- The soft working surface of a roller that is pressed onto the sticky side of 50 mm wide tape, centred on it.
- Must let go of fresh tape without tearing, and stay soft.
- Core: aluminium, 16 mm across and 72 mm long. The tyre must not creep round or along it.
- Force: up to 20 N on tape that runs over a 20 mm guide roller; only about 1 N on free tape.
- Room: fork ears 37 mm either side of the middle; fork web 23 mm from the axis.
- Tape speed about 50 mm/s; room temperature.
- Five a year. A worn surface may be renewed together with its core.

Tape adhesive bonds poorly to silicone, so the surface peels off cleanly, and silicone stays soft at room temperature for years. That settles the material.

A sleeve pushed onto the core could creep as the tape drags it round. Moulded on and bonded, it can't. Five a year justify only a simple one-cavity mould. The tyre is 70 mm long on a 72 mm core, so the mould can close on bare metal at each end.

It overhangs the 50 mm tape by 10 mm on each side, so the tape's edges always meet full rubber even if the tape wanders. The 2 mm radii at the ends keep a sharp rim from catching on the adhesive.

The outside diameter is 27 mm. That gives 5.5 mm of rubber to yield over the guide and leaves 9.5 mm to the fork's web. At 20 N the line load on the tape is 20/50 = 0.4 N/mm.

CAD program (build123d, mm):

```python
"""Roller tyre."""

from build123d import *

TYRE_D = 27
TYRE_L = 70
TYRE_R = 2
CORE_D = 16
UP = (Align.CENTER, Align.CENTER, Align.MIN)


def rod(d, z0, z1, mode=Mode.ADD):
    """A round length along z."""
    with Locations((0, 0, min(z0, z1))):
        Cylinder(d / 2, abs(z1 - z0), align=UP, mode=mode)


with BuildPart() as tyre:
    rod(TYRE_D, -TYRE_L / 2, TYRE_L / 2)
    fillet(tyre.edges().filter_by(GeomType.CIRCLE), TYRE_R)
    rod(CORE_D, -TYRE_L / 2, TYRE_L / 2, Mode.SUBTRACT)

result = tyre.part
```
